Closing a small indoor measuring robot from above, the cover also carries its scanner and air filter, and a hand may lean on it with 70 N. From the floor under the point where the wheel axles meet, x toward the tail, it sits at 65 mm on a tray with a 112 mm tail face at x = 62, two 60 mm faces at 60 degrees to it, flanks hollowed by 5.5 mm and a 60 mm nose at x = -158; the tray's 3 mm wall has a lip 2 mm high and 1.3 mm thick, flush with its inside, and M3 screws come up at (-8, ±70) and (-90, ±39.5). The scanner stands at 98 mm on M2.5 screws at (37.5, ±28) and (-32.5, ±20), with a 56 mm skirt at x = 9.5 and a 24 mm motor at x = -37.5 hanging through; a 72 x 18 x 5 mm filter mat goes in the right flank, 78 mm up and 64 mm along it from the wheel face, under a frame on two M3 screws 85 mm apart, wiring inside reaches 89 mm, and 50 are needed a year.

At 50 a year I print this in white PA12 powder. It needs no supports, so none leave marks on the sloping roof and bevels, but the layers show there as fine steps, more than on the walls.

The skin is 3 mm, which puts the roof's underside at 95 mm, clear of the wiring. A bevel of 10 by 5.5 mm runs round the roof, and outer edges are rounded by 2 mm. Toward the nose the roof falls by 15 mm.

A groove with 0.3 mm of play takes the tray's lip. Four columns, tied to the flanks, hold M3 inserts that are reached from below, so no screw for the joint shows on top. Under the scanner's screws stand 8 mm bosses for M2.5 inserts, and one keyhole-shaped opening passes both its skirt and its motor.

The filter's pocket is a box inside the flank, 6 mm deep and open to the outside. Its floor has ten windows with 1.2 mm bars, which carry the mat. An M3 insert at each end takes the frame's screws. How far the roof gives under a hand has to be tested.

CAD program (FreeCAD, mm):

```python
"""Cover."""

import math
import FreeCAD as App
import Part
from FreeCAD import Vector

PANEL_X, PANEL_HALF = 62, 56  # the control panel: its place and half its width
FACE_W, FACE_ANGLE = 60, 60  # a wheel face: width, and angle of the side faces to the panel
NOSE_X, FLANK_SAG = -158, 5.5
SEAM = 65
ROOF = 98
BEVEL, BEVEL_H, CORNER_R = 10, 5.5, 2
CREST_X, DROOP = -40, 15  # the roof falls from here to the nose
WALL = 3
LIP_T, LIP_H, LIP_PLAY = 1.3, 2, 0.3
FACE_R = PANEL_X * math.cos(math.radians(FACE_ANGLE)) + PANEL_HALF * math.sin(math.radians(FACE_ANGLE))
HIP = (PANEL_X - FACE_W * math.sin(math.radians(FACE_ANGLE)), PANEL_HALF + FACE_W * math.cos(math.radians(FACE_ANGLE)))
COLUMNS = [(-8, 70), (-8, -70), (-90, 39.5), (-90, -39.5)]  # cover screws
COLUMN_D = 10
BOSS_D = 8
INSERT_D = 4
INSERT_HOLE = 7.5
FILTER_ALONG = 0.36
FILTER_SCREWS_ALONG = 0.24
FILTER_Z = 78
MAT_L = 72
MAT_H = 18
MAT_SEAT = 6
MAT_CORNER = 1
FILTER_RIM = 1.5
FILTER_BAR = 1.2
FILTER_WINDOWS = 10
LIDAR_X = 9.5
LIDAR_SCREWS = [(28, 28), (28, -28), (-42, 20), (-42, -20)]  # standard pattern: 56 and 40 across, 70 along
SPIN_MOTOR_X = -47
SPIN_MOTOR_D = 24
SKIRT_D = 56
SMALL_INSERT_D, SMALL_INSERT_L = 3.5, 4  # M2.5


def sagitta_arc(start, end, sagitta):
    """An arc that bulges to the left of the way from start to end."""
    chord = end - start
    left = Vector(-chord.y, chord.x, 0).normalize()
    return Part.Arc(start, (start + end) * 0.5 + left * sagitta, end).toShape()


def flank_plane(along, height):
    """On the outside of the right flank: x toward the nose, y up, z outward."""
    first, last = FLANK.FirstParameter, FLANK.LastParameter
    point = FLANK.valueAt(first + along * (last - first))
    up = Vector(0, 0, 1)
    out = (FLANK.Curve.Center - point).normalize()
    return App.Placement(point + up * height, App.Rotation(up.cross(out), up, out, "ZXY"))


FLANK = sagitta_arc(Vector(HIP[0], HIP[1], 0), Vector(NOSE_X, FACE_W / 2, 0), FLANK_SAG)
FILTER = flank_plane(FILTER_ALONG, FILTER_Z)
FILTER_SCREWS = [flank_plane(FILTER_ALONG + s * FILTER_SCREWS_ALONG, FILTER_Z) for s in (-1, 1)]


def plan(inset=0):
    """The body from above: panel, two wheel faces, two hollow flanks and the nose."""
    centre, radius = FLANK.Curve.Center, FLANK.Curve.Radius + inset
    angle = math.radians(FACE_ANGLE)
    out = Vector(math.cos(angle), math.sin(angle), 0)
    along = Vector(-math.sin(angle), math.cos(angle), 0)
    face_r = FACE_R - inset

    def on_flank(x):
        return Vector(x, centre.y - math.sqrt(radius**2 - (x - centre.x) ** 2), 0)

    panel_x = PANEL_X - inset
    corner = Vector(panel_x, (face_r - panel_x * out.x) / out.y, 0)
    hip = out * face_r + along * (centre.dot(along) - math.sqrt(radius**2 - (face_r - centre.dot(out)) ** 2))
    nose = on_flank(NOSE_X + inset)
    middle = on_flank((hip.x + nose.x) / 2)
    corner2, hip2, nose2, middle2 = [Vector(p.x, -p.y, 0) for p in (corner, hip, nose, middle)]
    edges = Part.makePolygon([hip2, corner2, corner, hip]).Edges
    edges += [
        Part.Arc(hip, middle, nose).toShape(),
        Part.LineSegment(nose, nose2).toShape(),
        Part.Arc(nose2, middle2, hip2).toShape(),
    ]
    return Part.Face(Part.Wire(edges))


def band(outer, inner, height):
    """A strip along the wall, between two insets."""
    strip = plan(outer).extrude(Vector(0, 0, height))
    corners = [e for e in strip.Edges if abs(e.CenterOfMass.z - height / 2) < 0.1]
    strip = strip.makeFillet(CORNER_R / 2, corners)
    return strip.cut(plan(inner).extrude(Vector(0, 0, height)))


def tongue(centre, run, width, height):
    """An upright block, round about its centre and then straight along the run."""
    ahead = Vector(run).normalize() * (width / 2)
    side = Vector(0, 0, 1).cross(ahead)
    arc = Part.Arc(centre + side, centre - ahead, centre - side).toShape()
    rest = Part.makePolygon([centre - side, centre - side + run, centre + side + run, centre + side])
    return Part.Face(Part.Wire([arc] + rest.Edges)).extrude(Vector(0, 0, height))


def columns():
    """The four screw columns, each tied to its flank."""
    inside = plan(WALL / 2).extrude(Vector(0, 0, ROOF + WALL))
    return [
        tongue(Vector(x, y, SEAM), Vector(0, math.copysign(COLUMN_D, y), 0), COLUMN_D, ROOF - SEAM).common(inside)
        for x, y in COLUMNS
    ]


def trim(shape, point, normal):
    """Takes off what lies above a plane."""
    above = Part.makeBox(400, 400, 100, Vector(-200, -200, 0))
    above.Placement = App.Placement(point, App.Rotation(Vector(0, 0, 1), normal))
    return shape.cut(above)


def hood(inset):
    """The cover's solid shape, or the room under it: upright walls, a bevel all round, a roof that droops to the nose."""
    top = ROOF - inset
    half = HIP[1] + WALL
    run = CREST_X - NOSE_X
    fall_r = (run**2 + DROOP**2) / (2 * DROOP)
    turn = math.asin(run / fall_r) / 2
    crest = Vector(CREST_X, -half, top)
    end = Vector(NOSE_X, -half, top - DROOP)
    middle = Vector(CREST_X - fall_r * math.sin(turn), -half, top - fall_r * (1 - math.cos(turn)))
    fall = Part.Arc(crest, middle, end).toShape()
    rest = Part.makePolygon(
        [end, Vector(NOSE_X, -half, SEAM), Vector(PANEL_X, -half, SEAM), Vector(PANEL_X, -half, top), crest]
    )
    shape = Part.Face(Part.Wire([fall] + rest.Edges)).extrude(Vector(0, 2 * half, 0))
    shape = shape.common(plan(inset).extrude(Vector(0, 0, ROOF + WALL))).Solids[0]

    for side in (1, -1):  # along both flanks
        slope = [f for f in shape.Faces if isinstance(f.Surface, Part.Cylinder) and abs(f.Surface.Axis.y) > 0.5][0]
        edge = max(slope.Edges, key=lambda e: side * e.CenterOfMass.y)
        # makeChamfer lays the first size on the edge's first face
        if shape.ancestorsOfType(edge, Part.Face)[0].isSame(slope):
            shape = shape.makeChamfer(BEVEL, BEVEL_H, [edge])
        else:
            shape = shape.makeChamfer(BEVEL_H, BEVEL, [edge])

    nose = [v.Point for v in shape.Vertexes if abs(v.X - NOSE_X - inset) < 0.001]
    eave = sorted(nose, key=lambda p: p.z)[2]
    shape = trim(shape, eave, Vector(-BEVEL_H - 2 * DROOP * BEVEL / run, 0, BEVEL))
    for angle, radius in ((0, PANEL_X), (FACE_ANGLE, FACE_R), (-FACE_ANGLE, FACE_R)):
        out = Vector(math.cos(math.radians(angle)), math.sin(math.radians(angle)), 0)
        edge = out * (radius - inset - BEVEL) + Vector(0, 0, top)
        shape = trim(shape, edge, out * BEVEL_H + Vector(0, 0, BEVEL))
    return shape.Solids[0]


def filter_windows():
    """The openings in the pocket's floor, behind the filter mat."""
    pitch = (MAT_L - 2 * FILTER_RIM + FILTER_BAR) / FILTER_WINDOWS
    width, height = pitch - FILTER_BAR, MAT_H - 2 * FILTER_RIM
    windows = []
    for i in range(FILTER_WINDOWS):
        x = (i - (FILTER_WINDOWS - 1) / 2) * pitch
        corner = Vector(x - width / 2, -height / 2, -MAT_SEAT - FILTER_RIM)
        windows.append(Part.makeBox(width, height, FILTER_RIM, corner).transformed(FILTER.toMatrix()))
    return windows


def screw_cylinder(screw, diameter, depth, outside=0):
    """At a filter screw: from a distance outside the flank to a depth within it."""
    out = screw.Rotation.multVec(Vector(0, 0, 1))
    return Part.makeCylinder(diameter / 2, depth + outside, screw.Base + out * outside, out * -1)


ears = [(LIDAR_X + x, y) for x, y in LIDAR_SCREWS]

# screw columns, lidar bosses and the filter's box
ribs = columns()
for x, y in ears:
    ribs.append(Part.makeCylinder(BOSS_D / 2, 2 * SMALL_INSERT_L, Vector(x, y, ROOF - 2 * SMALL_INSERT_L)))
box_l, box_t = MAT_L + 2 * BOSS_D, MAT_SEAT + FILTER_RIM
filter_box = Part.makeBox(box_l, ROOF - SEAM, box_t, Vector(-box_l / 2, -MAT_H / 2 - FILTER_RIM, -box_t))
ribs.append(filter_box.transformed(FILTER.toMatrix()))
for screw in FILTER_SCREWS:
    ribs.append(screw_cylinder(screw, BOSS_D, INSERT_HOLE + FILTER_RIM))
ribs = ribs[0].multiFuse(ribs[1:]).removeSplitter()

room = hood(WALL).cut(ribs)

cover = hood(0)
rounded = [
    e
    for e in cover.Edges
    if e.CenterOfMass.z > SEAM + 1
    and not (isinstance(e.Curve, Part.Line) and abs(e.CenterOfMass.x - CREST_X) < 1)  # the crest stays
]
cover = cover.makeFillet(CORNER_R, rounded)
cover = cover.cut(room)
lip = band(WALL - LIP_T - LIP_PLAY, WALL + LIP_PLAY, LIP_H + LIP_PLAY)
cover = cover.cut(lip.translated(Vector(0, 0, SEAM)))

# the lidar's board and motor hang through here
low = ROOF - 2 * WALL
cover = cover.cut(Part.makeCylinder(SKIRT_D / 2 + LIP_PLAY, 2 * WALL, Vector(LIDAR_X, 0, low)))
cover = cover.cut(
    tongue(Vector(LIDAR_X + SPIN_MOTOR_X, 0, low), Vector(-SPIN_MOTOR_X, 0, 0), SPIN_MOTOR_D + 2 * LIP_PLAY, 2 * WALL)
)

# the filter's pocket, open to the outside
pocket = Part.makeBox(MAT_L, MAT_H, 2 * MAT_SEAT, Vector(-MAT_L / 2, -MAT_H / 2, -MAT_SEAT))
pocket = pocket.makeFillet(MAT_CORNER, [e for e in pocket.Edges if abs(e.CenterOfMass.z) < 0.1])
cover = cover.cut(pocket.transformed(FILTER.toMatrix()))
for window in filter_windows():
    cover = cover.cut(window)

for screw in FILTER_SCREWS:
    cover = cover.cut(screw_cylinder(screw, INSERT_D, INSERT_HOLE, WALL))
for x, y in ears:
    depth = SMALL_INSERT_L + 2
    cover = cover.cut(Part.makeCylinder(SMALL_INSERT_D / 2, depth, Vector(x, y, ROOF - depth)))
for x, y in COLUMNS:
    cover = cover.cut(Part.makeCylinder(INSERT_D / 2, INSERT_HOLE, Vector(x, y, SEAM)))

result = cover
Part.show(result)
```
